- Job: hold the pull knob that frees a cart's brakes, under a window in the top rim, and catch small things that drop through that window.
- Origin: knob axis, at the rim's underside. The rim is 1.2 mm thick and its window is 82 mm across the cart by 42 mm.
- Knob unit: fits a 22.3 mm panel hole with a nut below. The 26 mm knob's top is 34 mm above its seat at rest and 45 mm when pulled; it must never stand above the rim.
- Support: a 20 mm square post, whose rear face is 25 mm ahead of the axis and whose top is 27 mm below the origin.
- Rear wall of the body: curved, 29.5 mm behind the axis at its nearest, 45 mm to the side.
- Rim tube: 20 mm square, welded across the cart under the rim. Its rear face is 28 mm ahead of the axis.
- The rim belongs to a body that lifts straight off; the knob stays on the chassis.
- A hand pulls with up to 150 N.
- Volume: 200 a year, for dry indoor use.

Pulled, the knob needs 45 mm above its seat. A tub 45 mm high in 1.5 mm sheet, with its edge 2 mm under the rim, puts the seat 45.5 mm below the rim's underside. The pulled knob then ends 1.7 mm below the rim's top, and the 2 mm gap lets the body lift away.

Outside, the tub measures 90 × 50 mm. Its 87 × 47 mm inside reaches 2.5 mm past the window on every side, so what falls through lands in it. It touches the post 25 mm ahead of the axis and keeps about 4.5 mm from the curved wall and 3 mm from the rim tube, which rises past its front wall when the body is lifted.

The blank is laser-cut DC01 with four folded walls. The corners are welded shut, because open ones would let screws and clips through to the chassis. The front wall laps the post by 20 mm, which gives the welds length against the pull.

The model, in CadQuery:

```python
"""Release cup. Holds the brake release below the rim, and catches what falls through the window over it.
z = 0 is the cup's underside on the knob's axis, 47 mm below the rim's underside; y points to the rear"""

import cadquery as cq

SIDES = (1, -1)  # +x, -x; the cart drives toward -y
PANEL = 1.5
BUTTON_HOLE = 22.3  # IEC 60947-5-1
CUP = (90, 50, 45)
ON_BASE = (True, True, False)


def folded(plane, x, t, r, height, length):
    """A channel of sheet t thick, bent to an inside radius r. It reaches x and length to each side, and rises to z = height."""
    bend = r + t
    return (
        cq.Workplane(plane)
        .moveTo(-x, height)
        .vLineTo(bend)
        .tangentArcPoint((-x + bend, 0), relative=False)
        .hLineTo(x - bend)
        .tangentArcPoint((x, bend), relative=False)
        .vLineTo(height)
        .hLineTo(x - t)
        .vLineTo(bend)
        .tangentArcPoint((x - bend, t), relative=False)
        .hLineTo(-x + bend)
        .tangentArcPoint((-x + t, bend), relative=False)
        .vLineTo(height)
        .close()
        .extrude(length, both=True)
    )


def make_tub(x, y, side_h, end_h):
    """Folded from one blank, x and y to each side. Its corners and their reliefs are welded shut, and drawn as folded"""
    bend = 2 * PANEL
    sides = (
        cq.Workplane("XY", origin=(0, 0, bend + 1))
        .pushPoints([(s * (x - PANEL / 2), 0) for s in SIDES])
        .box(PANEL, 2 * (y - PANEL) - 0.4, side_h - bend - 1, centered=ON_BASE)
    )
    ends = (
        cq.Workplane("XY", origin=(0, 0, bend + 1))
        .pushPoints([(0, s * (y - PANEL / 2)) for s in SIDES])
        .box(2 * x, PANEL, end_h - bend - 1, centered=ON_BASE)
    )
    return (
        folded("XZ", x, PANEL, PANEL, side_h, y - bend)
        .union(folded("YZ", y, PANEL, PANEL, end_h, x - bend))
        .union(sides)
        .union(ends)
    )


result = (
    make_tub(CUP[0] / 2, CUP[1] / 2, CUP[2], CUP[2])
    .faces("<Z")
    .workplane(origin=(0, 0, 0))
    .hole(BUTTON_HOLE)
)
```
